A hinged instrument cover has to stay shut until fingers lift a catch behind its handle. Design that catch. Datum: x from the handle's middle, y back from the cover's inner face, z up from the bench (mm).

- It hooks behind a pan's rim: top at z 63, 4 thick, rear face at y 0. The pan's floor is at z 56.
- On closing, the cover's lower edge moves down and back about equally, and the catch must ride over the rim by itself.
- Guides: two 7 mm bosses at x ±36, z 97, 4.6 long, each with a 12 mm washer.
- Two springs at x ±36, y 4.8, bore 4.8, reach from z 108 to seats at z 128. Together they press 9 N, and 20 N when 6 mm shorter.
- Fingers reach in through an opening 98 wide, z 63 to 86.
- Other parts begin at y 15.
- Wiped with ethanol; 150 a year.

The rim sets the travel. An 80 mm wide tongue drops 5 mm behind it, and a 6 mm lift clears it by 1 mm. The tongue's flat end lands on the rim, is pushed up as the cover comes down, and drops once the cover has moved back. A tongue flush with the plate's front could stay up on the rim: the 4.6 mm bosses leave the 4 mm plate 0.6 mm of play, friction on the rim draws it forward against the cover, and the tongue's front face would then stand at y 0, flush with the rim's rear face, with no clearance to drop. So the tongue's front face is set back 1 mm over its whole height below the plate, which leaves the tongue 3 mm thick and gives it 1 mm of clearance even then. In return the shut cover can be pulled forward by 0.6 + 1 = 1.6 mm with the plate upright, and by about 2.6 mm before the tongue holds it firmly: the pull tilts the plate between its top edge at z 108 and the washers' lower edges at z 91, which lets the tongue back by another 0.6 × 28 / 17, about 1 mm, at the rim's top.

The body is a plate 110 wide and 4 thick. Its two slots are 7.6 mm wide, for 0.3 mm of play each side of the bosses, and their upper ends stop it at the bottom. A ledge 94 wide, 12 deep and 4 thick reaches forward for the fingers and meets the top of the opening after 6 mm. With 20 N at its edge the bending stress is 240 / 251, about 1 MPa.

A shelf along the top carries 4.4 mm spigots for the springs. Nylon powder printing makes ledge, tongue and spigots in one piece without a mould, and PA12 slides well on the painted cover.

The part in CadQuery (millimetres):

```python
"""Latch. Slides up behind the handle; its flat tongue lands on the pan's rim and rides over it, to drop behind it. Origin: middle of the plate's front face, at the bench's height; y = 0 lies 0.3 behind the cover's inner face."""

import cadquery as cq

SEAM_Z = 63
GRIP_W = 98
GRIP_Z = 86
LATCH_LIFT = 6
LATCH_PINS, LATCH_PIN_Z, LATCH_TOP = (-36, 36), 97, 108
TONGUE_Y = 1  # the tongue's front face, set back to clear the rim when friction draws the plate forward


def block(x, y, z):
    """A box between limits."""
    return cq.Workplane("XY", origin=(x[0], y[0], z[0])).box(
        x[1] - x[0], y[1] - y[0], z[1] - z[0], centered=False
    )


ledge = GRIP_Z - LATCH_LIFT

tongue = (
    cq.Workplane("YZ")
    .polyline([(TONGUE_Y, SEAM_Z - 5), (3.5, SEAM_Z - 5), (4, SEAM_Z - 4.5), (4, SEAM_Z + 2), (TONGUE_Y, SEAM_Z + 2)])
    .close()
    .extrude(40, both=True)
)
pins = (
    cq.Workplane("XY", origin=(0, 0, LATCH_TOP))
    .pushPoints([(x, 4.5) for x in LATCH_PINS])
    .circle(4.4 / 2)
    .extrude(4)
)
slots = (
    cq.Workplane("XZ")
    .pushPoints([(x, LATCH_PIN_Z - LATCH_LIFT / 2 - 0.5) for x in LATCH_PINS])
    .rect(7.6, LATCH_LIFT + 8)
    .extrude(-4)
    .edges("|Y")
    .fillet(1)
)

latch = (
    block((-55, 55), (0, 4), (SEAM_Z + 2, LATCH_TOP))
    .union(tongue)
    .union(block((2 - GRIP_W / 2, GRIP_W / 2 - 2), (-12, 0), (ledge - 4, ledge)))
    .union(block((-42, 42), (0, 9), (LATCH_TOP - 3, LATCH_TOP)))
    .union(pins)
    .cut(slots)
)

result = latch
```
